A thumb-operated slide switches a pool cleaner on without any opening in its sealed handle. It runs 8 mm forward on a flat track and carries a 6 x 2 mm magnet over a reed switch, which lies crosswise under the track. Taking the reed's centreline as datum, the magnet's centre should sit 5.5 mm to the left of its middle, seen from the front, and 14 mm behind it when off and 6 mm when on. A 4 x 2 mm O-ring gives the drag. The track is 20 mm wide and runs from 2.3 to 22.3 mm behind the datum. The cover's roof is 3.6 mm above the track, but falls to 1.8 mm at 6 mm ahead of the datum. It leaves 22 mm of width at the roof, from which its sides spread by 8° each on the way down, with radii of 1.2 mm in the corners under the roof, and has a window 19 mm wide from 4.5 to 27.5 mm behind the datum, which must also end the stroke. Wet thumbs, sun and chlorinated water; 50,000 a year.

Acetal slides well on a plastic track without grease, wet or dry, and moulds in one piece. The grade is UV-stabilised, as plain acetal chalks and cracks in the sun. The plate is 21 mm wide and 33 mm long, so it doesn't jam askew and covers the window to within half a millimetre. It is 3.3 mm thick, which leaves 0.3 mm of play under the roof, but 0.2 mm where the plate's edges meet the radii in its corners, and its front slopes down to follow the roof where that falls.

Two ribs stand up in the 23 mm window: a thumb rib 16 mm wide and 5.2 mm high at the rear, and a low one in front. Their outer faces are 14.9 mm apart, which leaves 23 − 14.9 = 8.1 mm of stroke, so no further stops are needed.

Underneath, a 5.91 mm pocket holds the 6 mm magnet by its press fit. The magnet's face lies bare in pool water, where plain nickel plating doesn't keep neodymium from rusting, and the switch would in time fail to close. So the magnet is bought with an epoxy coat, 6 x 2 mm over the coat. Flush with the plate, it would rub this coat off on the track whenever the thumb presses down, so the pocket is 2.2 mm deep and sinks it by 0.2 mm. That takes only some 3% off the field at the reed. Beside it a groove takes the O-ring. With the plate lifted against those radii, there is 1.6 mm from the groove's roof to the track for a 2 mm cord, a squeeze of 20%, and this holds the slide where the thumb leaves it.

The model, in CadQuery:

```python
"""Slider, drawn off. Forward is -y; the reed's middle is at x = 0, y = 39, and the track at z = 339.
Moulded in UV-stabilised acetal; the magnet is neodymium with an epoxy coat, 6 x 2 over the coat."""

import cadquery as cq

SLIDER_Y = 56
SLIDER_Z = 339
MAGNET_AT = (-5.5, SLIDER_Y - 3)  # over one end of the reed switch, which then gets 3 mT when on and 0.5 mT when off
FRICTION_AT, FRICTION_ROOM = (4.6, SLIDER_Y + 1), 1.6

top = SLIDER_Z + 3.5
plate = (
    cq.Workplane("YZ")
    .polyline([
        (SLIDER_Y - 15, SLIDER_Z + 0.2),
        (SLIDER_Y + 18, SLIDER_Z + 0.2),
        (SLIDER_Y + 18, top),
        (SLIDER_Y - 5, top),
        (SLIDER_Y - 15, SLIDER_Z + 1.3),
    ])
    .close()
    .extrude(10.5, both=True)
)
grip = (
    cq.Workplane("YZ")
    .polyline([
        (SLIDER_Y + 5.6, top - 1),
        (SLIDER_Y + 10.4, top - 1),
        (SLIDER_Y + 10.2, top + 5.2),
        (SLIDER_Y + 6.2, top + 5.2),
    ])
    .close()
    .extrude(8, both=True)
    .faces(">Z")
    .edges("|X")
    .fillet(1.9)
)
# limits the stroke
stop = cq.Workplane("XY", origin=(0, SLIDER_Y - 3.75, top - 1)).rect(15, 1.5).extrude(2.2)

# pocket that sinks the magnet by 0.2, so that its coat doesn't rub on the track, and groove of the friction ring
pocket = cq.Workplane("XY", origin=(*MAGNET_AT, SLIDER_Z)).circle(5.91 / 2).extrude(2.4)
groove = cq.Workplane("XY", origin=(*FRICTION_AT, SLIDER_Z)).circle(4.4).circle(2).extrude(FRICTION_ROOM)

result = plate.union(grip).union(stop).cut(pocket).cut(groove)
```
